The body of a 46 g indoor quadcopter that students fly into walls. Datum: craft centre, floor at z 0, x forward.
- Motors at (±26.5, ±26.5), seated at z 6.4: 9.2 mm feet, three M1.4 x 3 screws from below on a 6.6 mm circle, 1.8 mm of thread. A 3 mm clip and the shaft end reach 1.7 mm below the seat.
- 40 mm propellers, tips at z 14.9 to 16.5. Flat walls mustn't reach them.
- Two boards, holes 18.03 mm out on both centre lines. Lower, the flight board: 29.5 mm square with 2.8 mm radius ears round its holes, turned 45°, z 10.3 to 11.3; grommets 4.9 x 6.5 mm, bore 2.8, standing at z 9. Upper, the video board: 2.2 mm holes, underside z 16, 1.4 mm tapping screws down to z 11.8.
- Plugs hang to z 4.9 at (±4.5, ±13.9).
- A 13 g pouch cell, 60 x 16.4 x 6.8 mm, may swell 0.3 mm; held below z 10, removable by hand.
- Loads: 0.6 N up per motor; 30 N down over the board holes, standing on the floor.
- −5 to 35 °C, within 110 mm square, low cost, 2,000 a year.

Everything hangs on one light part that must survive knocks in the cold, so it is a single shot of impact-grade PP. Each duct is a 0.95 mm wall whose lip reaches 22.85 mm radius, 2.85 mm past the blade tips. Four struts of 1.5 x 1.4 mm carry each 1.2 mm motor pad, which has a 3.6 mm hole for clip and shaft.

The posts taper from 3.0 mm and grip the grommets. They stop at z 16, where a 2.1 mm spigot locates the upper board, so the screws never squeeze the grommets.

The cell lies between two straps 0.7 mm thick below and two bars 0.85 mm thick above. All four are leaf springs with pips. The pouch pushes them 0.6 mm apart in all, so they press with about 5 N, and they give way further if it swells. Straps and bars don't overlap in plan, so a two-plate mould forms the cradle without slides. The 30 N press runs through post ribs only 1.0 mm wide and must be tested.

CAD program (CadQuery, mm):

```python
"""Frame."""

import math
import cadquery as cq

ARM = 26.5  # motor axes from both centre lines
STACK_PITCH = 25.5  # the standard whoop board pattern, turned 45 degrees
POST_R = STACK_PITCH / math.sqrt(2)
DUCT_R, DUCT_WALL = 21.1, 0.95
DUCT_Z, DUCT_LOW, DUCT_TOP = 11.0, 14.3, 16.1  # underside, top of the inner quarter, top of the lip
LIP_R, LIP_WALL, LIP_LAND = 22.85, 0.8, 0.5
LIP_BLOCK, NOSE_BLOCK, LIP_RAMP = 8, 4, 16  # degrees: the thickened ends of the lip, and its run-out at the nose
STRUT_W, STRUT_H, BUMP_R = 1.5, 1.4, 0.62
PAD_Z, PAD_T, PAD_D, PAD_RELIEF = 5.2, 1.2, 9.6, 3.6
STRUT_LINE = [(4.0, PAD_Z + PAD_T / 2 - 0.15), (13.0, 7.6), (21.4, 11.2)]  # radius and height of a strut's middle
WEB_W, WEB_Z, WEB_TOP = 2.2, 12.2, 14.1
NOSE_W, NOSE_T, NOSE_BOSS, NOSE_HOLE = 2.6, 2.0, 3.8, 1.4
SEAT_Z, SEAT_T, SEAT_D = 8.0, 1.0, 4.8
POST_D, POST_H, POST_PILOT, POST_HOLE_DEPTH = 3.0, 7.0, 1.15, 6.0
PILOT_D, PILOT_H, PILOT_LEAD = 2.1, 0.9, 0.15  # each post ends in a spigot that locates the video board
RIB_W, RIB_FOOT, RIB_KNEE, RIB_Z = 1.0, 2.8, 5.0, 11.5
TIE_BAR_R, TIE_BAR_T = 23.4, 1.1
CELL_W = 16.4
CELL_H = 6.8
CRADLE_WALL, CRADLE_TOP, CRADLE_X, CELL_PLAY = 1.0, 8.7, 11.5, 0.1
CRADLE_Y = CELL_W / 2 + CELL_PLAY
CELL_Z, CELL_SWELL, KEEL_W = 0.9, 0.15, 4.0  # the cell has room to swell up and down; the sprue feeds a keel between the straps
KEEL_T = CELL_Z - CELL_SWELL
STRAP_W, STRAP_T = 4.0, 0.7
PIP_W, PIP_RAMP, CELL_GRIP, BAR_BITE = 4.0, 30, 0.33, 0.27  # straps and bars are leaf springs, each with a pip in its middle: they share the travel and hold the pouch between them
BAR_X, BAR_W, NOTCH_Z = 3.8, 2.6, 4.0  # upper bars, and the notch between them, beside the flight board's USB socket
LEG_X, LEG_REACH, LEG_Z = 9.0, 14.4, 3.6
LEG_ROOT = [(23.2, CRADLE_TOP), (22.15, 9.6), (22.05, RIB_Z)]  # radius about the motor, and height: the legs pass the flight board 0.6 clear
DRAFT, SHUT_OFF = 0.75, 5
MOTOR_Z = PAD_Z + PAD_T
FOOT_PCD = 6.6
FOOT_THREAD = 1.4
LEAD_IN, LEAD_STEP = 0.3, 0.1  # length of a lead-in, and its depth on a thin wall
GROMMET_Z = SEAT_Z + SEAT_T
POST_TOP = GROMMET_Z + POST_H


def polar(radius, angle):
    return radius * math.cos(math.radians(angle)), radius * math.sin(math.radians(angle))


def slope(height, angle):
    return height * math.tan(math.radians(angle))


def inward(sx, sy):
    """The direction from a motor to the middle of the craft."""
    return math.degrees(math.atan2(-sy, -sx))


def radial(angle, origin=(0, 0, 0)):
    """An upright workplane that runs out from the origin at an angle: x is the radius, y the height."""
    return cq.Workplane(cq.Plane(origin, (*polar(1, angle), 0), (*polar(1, angle - 90), 0)))


def turned(profile):
    """A solid turned about z from the corners (radius, height) of its outline."""
    return cq.Workplane("XZ").polyline(profile).close().revolve(360, (0, 0, 0), (0, 1, 0))


def spun(part, angle):
    """The part turned about the z axis."""
    return part.rotate((0, 0, 0), (0, 0, 1), angle)


def duct(nose):
    """The duct at +x, +y about its own axis: ring, flared lip, four struts and the motor pad."""
    outer, knee, edge = DUCT_R + DUCT_WALL, DUCT_LOW - 0.5, 0.2
    lean = slope(knee - DUCT_Z, 1)
    foot = [(outer - lean, DUCT_Z + edge), (outer - edge - lean, DUCT_Z), (DUCT_R - lean, DUCT_Z), (DUCT_R, knee)]
    first = -90 - NOSE_BLOCK * nose

    # The quarter that faces the boards is low
    part = (
        radial(180)
        .polyline([*foot, (DUCT_R + 0.15, DUCT_LOW), (outer - 0.25, DUCT_LOW), (outer - 2 * lean, knee)])
        .close()
        .revolve(first + 180, (0, 0, 0), (0, 1, 0))
    )

    # The lip runs round the other three, and is thickened where the webs join
    block, flare = [(LIP_R - 0.05, WEB_Z + 0.1), (outer, WEB_Z + 0.1)], [(outer, knee)]
    out, up = LIP_R - LIP_WALL - DUCT_R, DUCT_TOP - knee
    flare_r = (out**2 + up**2) / (2 * out)  # the flare leaves the bore upright
    half_turn = math.asin(up / flare_r) / 2
    middle = (DUCT_R + flare_r * (1 - math.cos(half_turn)), knee + flare_r * math.sin(half_turn))
    for start, end, back in ((first, LIP_BLOCK - 90, block), (LIP_BLOCK - 90, 180 - LIP_BLOCK, flare), (180 - LIP_BLOCK, 180, block)):
        lip = (
            radial(start)
            .moveTo(DUCT_R, knee)
            .threePointArc(middle, (LIP_R - LIP_WALL, DUCT_TOP))
            .polyline([(LIP_R, DUCT_TOP), (LIP_R, DUCT_TOP - LIP_LAND), *back, *foot[:-1]], includeCurrent=True)
            .close()
            .revolve(end - start, (0, 0, 0), (0, 1, 0))
        )
        part = part.union(lip)
    if nose:
        sections = [
            radial(angle)
            .polyline([(DUCT_R + 0.17, knee), (outer - 0.26, knee), (outer - 0.32, top), (DUCT_R + 0.2 + (top - knee) / 12, top)])
            .close()
            .val()
            for angle, top in ((-90 - LIP_RAMP, DUCT_LOW - 0.1), (first + 0.5, DUCT_TOP - 0.4))
        ]
        part = part.union(cq.Workplane(obj=cq.Solid.makeLoft(sections)))

    path = cq.Workplane("XZ").moveTo(*STRUT_LINE[0]).threePointArc(*STRUT_LINE[1:])
    strut = (
        cq.Workplane(cq.Plane(path.val().startPoint(), (0, 1, 0), path.val().tangentAt(0)))
        .placeSketch(cq.Sketch().rect(STRUT_W, STRUT_H).vertices().fillet(0.45))
        .sweep(path)
    )
    # Each strut ends in a bump under the ring
    bump = (
        cq.Workplane("XY", origin=(outer - BUMP_R - 0.1, 0, DUCT_Z - 1))
        .circle(BUMP_R)
        .extrude(1.3)
        .edges("<Z")
        .fillet(BUMP_R - 0.1)
    )
    for angle in range(0, 360, 90):
        part = part.union(spun(strut, angle)).union(spun(bump, angle))

    under_motor = cq.Workplane("XY", origin=(0, 0, PAD_Z))
    pad = (
        under_motor.circle(PAD_D / 2).extrude(PAD_T)
        .union(cq.Workplane("XY", origin=(0, 0, PAD_Z)).rect(PAD_D + 3.4, STRUT_W - 0.2).extrude(PAD_T))
        .union(cq.Workplane("XY", origin=(0, 0, PAD_Z)).rect(STRUT_W - 0.2, PAD_D + 3.4).extrude(PAD_T))
        .edges("|Z")
        .filter(lambda e: math.hypot(e.Center().x, e.Center().y) < PAD_D / 2 + 0.01)
        .fillet(2)
    )
    part = part.union(pad)

    # The pad is flat on both sides, for the motor and for the heads of its screws
    part = part.cut(cq.Workplane("XY", origin=(0, 0, PAD_Z)).circle(PAD_D / 2 - 0.1).extrude(-2))
    part = part.cut(cq.Workplane("XY", origin=(0, 0, MOTOR_Z)).circle(PAD_D / 2).extrude(2))
    part = part.cut(cq.Workplane("XY", origin=(0, 0, MOTOR_Z)).circle(PAD_RELIEF / 2).extrude(-3))
    return part.cut(
        cq.Workplane("XY", origin=(0, 0, MOTOR_Z))
        .polarArray(FOOT_PCD / 2, inward(1, 1), 360, 3)
        .circle(FOOT_THREAD / 2 + 0.1)
        .extrude(-3)
    )


def board_post():
    """The post on +x with its grommet seat, three ribs and the bar that ties the two ducts."""
    to_duct = math.degrees(math.atan2(ARM, ARM - POST_R))
    reach = math.hypot(ARM, ARM - POST_R) - DUCT_R - 0.4
    tip = POST_TOP + PILOT_H
    part = turned([
        (0, SEAT_Z), (SEAT_D / 2, SEAT_Z), (SEAT_D / 2, GROMMET_Z),
        (POST_D / 2, GROMMET_Z), (POST_D / 2 - slope(POST_H, 0.6), POST_TOP),
        (PILOT_D / 2, POST_TOP), (PILOT_D / 2, tip - LEAD_IN), (PILOT_D / 2 - LEAD_STEP, tip), (0, tip),
    ]).translate((POST_R, 0, 0))
    for angle, end in ((to_duct, reach), (-to_duct, reach), (0, TIE_BAR_R - POST_R)):
        rib = (
            radial(angle, (POST_R, 0, 0))
            .polyline([(1.5, SEAT_Z), (RIB_FOOT + 0.3, SEAT_Z), (RIB_KNEE + 0.2, RIB_Z - 0.7), (end, RIB_Z - 0.3), (end, RIB_Z + 0.8),
                       (RIB_KNEE - 0.1, RIB_Z + 0.8), (RIB_FOOT, GROMMET_Z + 0.3), (RIB_FOOT - 0.2, GROMMET_Z), (1.5, GROMMET_Z)])
            .close()
            .extrude(RIB_W / 2, both=True)
        )
        part = part.union(rib)
    part = part.union(
        cq.Workplane("XY", origin=(TIE_BAR_R, 0, RIB_Z + 0.2)).box(TIE_BAR_T, 2 * (ARM - DUCT_R) - 0.4, TIE_BAR_T)
    )
    bore = turned([
        (0, tip - LEAD_IN - POST_HOLE_DEPTH), (POST_PILOT / 2 - slope(POST_HOLE_DEPTH, 0.6), tip - LEAD_IN - POST_HOLE_DEPTH),
        (POST_PILOT / 2, tip - LEAD_IN), (POST_PILOT / 2 + PILOT_LEAD, tip), (0, tip),
    ])
    return part.cut(bore.translate((POST_R, 0, 0)))


def web():
    """The bowed web between two ducts, on +x."""
    half = ARM - DUCT_R - 0.3
    return (
        cq.Workplane("XY", origin=(0, 0, WEB_Z))
        .moveTo(ARM + 2.9, -half)
        .threePointArc((ARM + WEB_W / 2, 0), (ARM + 2.9, half))
        .lineTo(ARM - 0.6, half)
        .threePointArc((ARM - WEB_W / 2, 0), (ARM - 0.6, -half))
        .close()
        .extrude(WEB_TOP - WEB_Z)
        .edges("%CIRCLE")
        .chamfer(0.35)
    )


def cradle_room(x0, x1, z_tip, z_root):
    """The room between the cradle's walls from x0 to x1, drafted as the steel that forms it: narrowest at its tip."""
    sections = []
    for z in (z_tip, z_root):
        grow = abs(z - z_tip)
        sections.append(
            cq.Workplane("XY", origin=((x0 + x1) / 2, 0, z))
            .rect(x1 - x0 + 2 * slope(grow, SHUT_OFF), 2 * (CRADLE_Y + slope(grow, DRAFT)))
            .val()
        )
    return cq.Workplane(obj=cq.Solid.makeLoft(sections))


def strap_rooms():
    """The rooms above the two straps and the keel."""
    return [*(cradle_room(x0, x0 + STRAP_W, STRAP_T, RIB_Z + 1) for x0 in (CRADLE_X - STRAP_W, -CRADLE_X)), cradle_room(-KEEL_W / 2, KEEL_W / 2, KEEL_T, RIB_Z + 1)]


def leg_root(outline):
    """What the cradle's legs may fill about a motor's axis, from rows of radius and height."""
    return turned([(0, outline[0][1]), *outline, (0, outline[-1][1])])


def cradle():
    """Two walls with straps below and bars above the cell, hung from the ducts by four legs and the ends of the walls."""
    outer, bar_z, strap = CRADLE_Y + CRADLE_WALL, CELL_Z + CELL_H + CELL_SWELL, CRADLE_X - STRAP_W

    leg_top = CRADLE_WALL / 2 + 0.1
    leg_foot = leg_top - slope(RIB_Z, DRAFT)
    leg = (
        cq.Workplane("YZ", origin=(LEG_X - 1, 0, 0))
        .polyline([(outer - 0.4, 1.4), (LEG_REACH - 1.3, LEG_Z - 0.6), (LEG_REACH - 0.6, LEG_Z + 0.6), (LEG_REACH - 0.2, RIB_Z), (outer - 0.4, RIB_Z)])
        .close()
        .extrude(2)
        .intersect(
            cq.Workplane("XZ")
            .polyline([(LEG_X - leg_foot, 0), (LEG_X + leg_foot, 0), (LEG_X + leg_top, RIB_Z), (LEG_X - leg_top, RIB_Z)])
            .close()
            .extrude(LEG_REACH, both=True)
        )
    )

    root = leg_root(LEG_ROOT)
    under_board = cq.Workplane("XY", origin=(0, 0, CRADLE_TOP)).rect(2 * LEG_REACH + 2, 2 * LEG_REACH + 2).extrude(4)
    for x in (-ARM, ARM):
        for y in (-ARM, ARM):
            under_board = under_board.cut(root.translate((x, y, 0)))

    side = [(CRADLE_X + 0.2, 0), (LEG_REACH - 0.5, LEG_Z + 0.6), (LEG_REACH - 0.2, RIB_Z)]
    part = (
        cq.Workplane("YZ")
        .polyline([(-outer, 0), (outer, 0), (outer + slope(RIB_Z, DRAFT), RIB_Z), (-outer - slope(RIB_Z, DRAFT), RIB_Z)])
        .close()
        .extrude(LEG_REACH, both=True)
        .faces("<Z")
        .edges("|X")
        .fillet(1.0)
        .intersect(
            cq.Workplane("XZ")
            .polyline([*side, *[(-x, z) for x, z in side[::-1]]])
            .close()
            .extrude(outer + 1, both=True)
        )
    )

    near, far = KEEL_W / 2 + slope(bar_z - KEEL_T, SHUT_OFF) - 0.05, strap - slope(bar_z - STRAP_T, SHUT_OFF) + 0.05
    end = CRADLE_X + slope(RIB_Z - STRAP_T, SHUT_OFF) - 0.05
    rooms = [
        cradle_room(near, far, bar_z, -1), cradle_room(-far, -near, bar_z, -1), *strap_rooms(),
        cradle_room(end, end + 5, RIB_Z, -1), cradle_room(-end - 5, -end, RIB_Z, -1),
    ]
    for room in rooms:
        part = part.cut(room)

    part = part.cut(
        cq.Workplane("XY", origin=(0, 0, bar_z - 0.5))
        .rarray(2 * (BAR_X + BAR_W) + 3, 1, 2, 1)
        .rect(3, 2 * CRADLE_Y)
        .extrude(2)
    )
    notch = (
        cq.Workplane("XZ")
        .polyline([(-BAR_X + 0.4, NOTCH_Z), (BAR_X - 0.4, NOTCH_Z), (BAR_X, CRADLE_TOP + 0.1), (-BAR_X, CRADLE_TOP + 0.1)])
        .close()
        .extrude(outer + 1, both=True)
        .faces("<Z")
        .edges("|Y")
        .fillet(1.0)
    )
    part = part.cut(notch)

    for x, z, width, height in (
        (CRADLE_X - STRAP_W / 2, STRAP_T, STRAP_W - 0.2, CELL_Z - STRAP_T + CELL_GRIP),
        (BAR_X + BAR_W / 2, bar_z, BAR_W - 0.2, -CELL_SWELL - BAR_BITE),
    ):
        crest = width / 2 - abs(height) / math.tan(math.radians(PIP_RAMP))
        pip = (
            cq.Workplane("XZ", origin=(x, 0, z))
            .polyline([(-width / 2, 0), (width / 2, 0), (crest, height), (-crest, height)])
            .close()
            .extrude(PIP_W / 2, both=True)
        )
        part = part.union(pip).union(pip.mirror("YZ"))

    legs = leg.mirror("YZ", union=True).mirror("XZ", union=True)
    return part.union(legs).cut(under_board)


def make_frame():
    front = duct(True).translate((ARM, ARM, 0))
    rear = duct(False).translate((ARM, ARM, 0)).mirror("YZ")
    part = front.union(rear).union(front.mirror("XZ")).union(rear.mirror("XZ"))
    part = part.union(cradle())
    post, bowed = board_post(), web()
    for angle in (0, 90, 180, 270):
        part = part.union(spun(post, angle))
    for angle in (90, 180, 270):
        part = part.union(spun(bowed, angle))

    # The nose web stands level with the lips, and has a spare screw boss
    nose = (
        cq.Workplane("XY", origin=(ARM + 0.5, 0, DUCT_TOP))
        .rect(NOSE_W, 2 * (ARM - LIP_R + 0.5))
        .extrude(-NOSE_T, taper=2)
    )
    boss = cq.Workplane("XY", origin=(ARM, 0, DUCT_TOP)).circle(NOSE_BOSS / 2).extrude(-NOSE_T, taper=2)
    part = part.union(nose.union(boss))
    return part.cut(cq.Workplane("XY", origin=(ARM, 0, DUCT_TOP)).circle(NOSE_HOLE / 2).extrude(-NOSE_T))


result = make_frame()
```
